- Covers the air opening in a machine's side door, in front of an oil cooler.
- The door has a 3.04 mm skin with a window of 453 × 398 mm. On the skin lies a frame 6.35 mm thick, with an opening of 473.4 × 418 mm on the same middle. The grille goes into that opening and must not stand out of it.
- At least half of the skin's window must stay free for air.
- A 40 mm stone must not pass. People push the door with a hand on the grille.
- Wet dust, washed off with a hose.
- 24 a year.

Air wants large holes, stones want small ones. I choose 11 × 10 cells of 34.9 × 33.4 mm with bars of 6 mm. That leaves about 128,000 mm² open, 71% of the skin's window, and stops a 40 mm stone.

One laser-cut sheet of 3.04 mm mild steel does it. Woven mesh would need a frame of its own. The sheet is 471.4 × 416 mm, 1 mm clear of the door's frame all round, and sits 3.3 mm below its face.

A 14 mm border laps the skin by 9 mm for welding, and no cell is covered by the skin. Hands touch the bars, so every cell and the outline are broken by 0.4 mm on both faces. Wide cells also rinse clean.

The part in CadQuery (millimetres):

```python
"""Vent grille, drawn where it lies on the machine: x runs forward from the slewing axis, y up from the ground. The middle of the door's opening is at (-1679.7, 2147)."""

import cadquery as cq

T3 = 3.04
EDGE_BREAK = 0.4  # all cut edges are dressed by hand before welding and paint
DECK_REAR = -2185
POST = (228.6, 228.6, 12.7)
HOUSE_REAR = DECK_REAR + POST[0]
DOOR_TOP, DOOR_SEAM, DOOR_RIM, DOOR_TRANSOM = 2392, -1405, 36, 1920
VENT_BAR, VENT_CELLS = 6, (11, 10)


def vent_edges():
    left, right = HOUSE_REAR + 4 + DOOR_RIM, DOOR_SEAM - 2 - DOOR_RIM
    return left, right, DOOR_TRANSOM + DOOR_RIM / 2, DOOR_TOP - DOOR_RIM


left, right, low, top = vent_edges()
middle = ((left + right) / 2, (low + top) / 2, 0)
pitch = (right - left - 24) / VENT_CELLS[0], (top - low - 24) / VENT_CELLS[1]

# one cell, with its edges broken
flare = (
    cq.Workplane("XY")
    .rect(pitch[0] - VENT_BAR + 2 * EDGE_BREAK, pitch[1] - VENT_BAR + 2 * EDGE_BREAK)
    .extrude(EDGE_BREAK, taper=45)
)
opening = (
    cq.Workplane("XY")
    .rect(pitch[0] - VENT_BAR, pitch[1] - VENT_BAR)
    .extrude(T3 / 2)
    .union(flare)
    .mirror("XY", (0, 0, T3 / 2), union=True)
)
openings = (
    cq.Workplane("XY", origin=middle)
    .rarray(*pitch, *VENT_CELLS)
    .eachpoint(lambda loc: opening.val().moved(loc), useLocalCoordinates=True)
)

result = (
    cq.Workplane("XY", origin=middle)
    .rect(right - left - 2, top - low - 2)
    .extrude(T3)
    .faces("|Z")
    .edges()
    .chamfer(EDGE_BREAK)
    .cut(openings)
)
```
